Where a 6.5 mm fibre cable enters its cassette, this piece takes a 100 N pull, any twist and a 50 N sideways knock, so that none reaches the glass. Its datum is the face that bears on the cassette's end wall: outward, the wall has a 7.7 mm hole and ends 1.8 mm away, and a crimped band, 7.5 mm in bore from 2 to 12 mm and 6.2 mm from there to 26 mm, holds the cable's yarn and then its jacket, about 5 mm inside. Inward lie a pocket 12.4 mm wide and 4.2 mm deep, then a 7.7 mm cradle centred at 11.7 mm; a ribbon about 3.1 mm wide passes through, and twelve 0.9 mm tubes must be potted round its fibres. The yearly need is 20,000.

Brass C360 turned from 12 mm hexagon bar gives the flats that stop twist without any milling. The hexagon is 4 mm long, and its face passes the pull to the wall.

Outside, a 7.5 mm spigot has three grooves, 0.3 mm deep, into which the band presses the yarn. A 5 mm tail, 13.5 mm long, goes under the jacket and backs it, so the crimp cannot squeeze the ribbon. If the tail alone took the knock, it would see 50 × 13.8 × 2.5 / 24.1 = 72 MPa at its root, which brass bears.

Inside, a 9 mm nose reaches across the cradle and steadies the joint. The 5 mm bore takes the tubes and resin. It steps down to 3.4 mm, which passes the ribbon but not the bundle of twelve tubes, at least 3.6 mm across. Both bore mouths are chamfered 0.3 mm where fibres and tubes pass.

The part in CadQuery (millimetres):

```python
"""Anchor. Its origin lies on the hexagon's bearing face; the spigot points up, and ends in a tail that backs the jacket under the crimp."""

from math import cos, radians, tan
import cadquery as cq

WALL = 1.6
PLAY = 0.2
BAND_WIDE_L = 10
ANCHOR_D, ANCHOR_BORE, HEX_AF, HEX_L, NOSE_L, BREAK = 7.5, 5, 12, 4, 9, 0.3
TAIL_D, TAIL_BORE, TAIL_L, TUBES_Z, DRILL_POINT = 5, 3.4, 13.5, 9, 140  # the fan-out tubes end on a step at TUBES_Z
GROOVES, GROOVE_W, GROOVE_DEPTH, GROOVE_PITCH = 3, 1.1, 0.3, 2.5
SPIGOT_L = WALL + 2 * PLAY + BAND_WIDE_L
GROOVE_ZS = [SPIGOT_L - (i + 1) * GROOVE_PITCH for i in range(GROOVES)]
NOSE_Z = -HEX_L - NOSE_L


def tube_seat():
    """The step in the anchor's bore, as the drill's point leaves it."""
    return [(ANCHOR_BORE / 2, TUBES_Z), (TAIL_BORE / 2, TUBES_Z + (ANCHOR_BORE - TAIL_BORE) / 2 / tan(radians(DRILL_POINT / 2)))]


end = SPIGOT_L + TAIL_L
corners = [(ANCHOR_BORE / 2, NOSE_Z), (ANCHOR_D / 2, NOSE_Z), (ANCHOR_D / 2, SPIGOT_L), (TAIL_D / 2, SPIGOT_L), (TAIL_D / 2, end), (TAIL_BORE / 2, end)]
section = (
    cq.Sketch()
    .polygon([*corners, *reversed(tube_seat()), corners[0]])
    .vertices("<Y or >Y or >X")
    .chamfer(BREAK)
    .reset()
    .push([(ANCHOR_D / 2, z + GROOVE_W / 2) for z in GROOVE_ZS])  # the yarn is pressed into these
    .rect(2 * GROOVE_DEPTH, GROOVE_W, mode="s")
    .reset()
)
hexagon = (
    cq.Workplane("XY")
    .polygon(6, HEX_AF / cos(radians(30)))
    .circle(ANCHOR_D / 2)
    .extrude(-HEX_L)
)
anchor = (
    cq.Workplane("XZ")
    .placeSketch(section)
    .revolve(360, (0, 0, 0), (0, 1, 0))
    .union(hexagon)
)

result = anchor
```
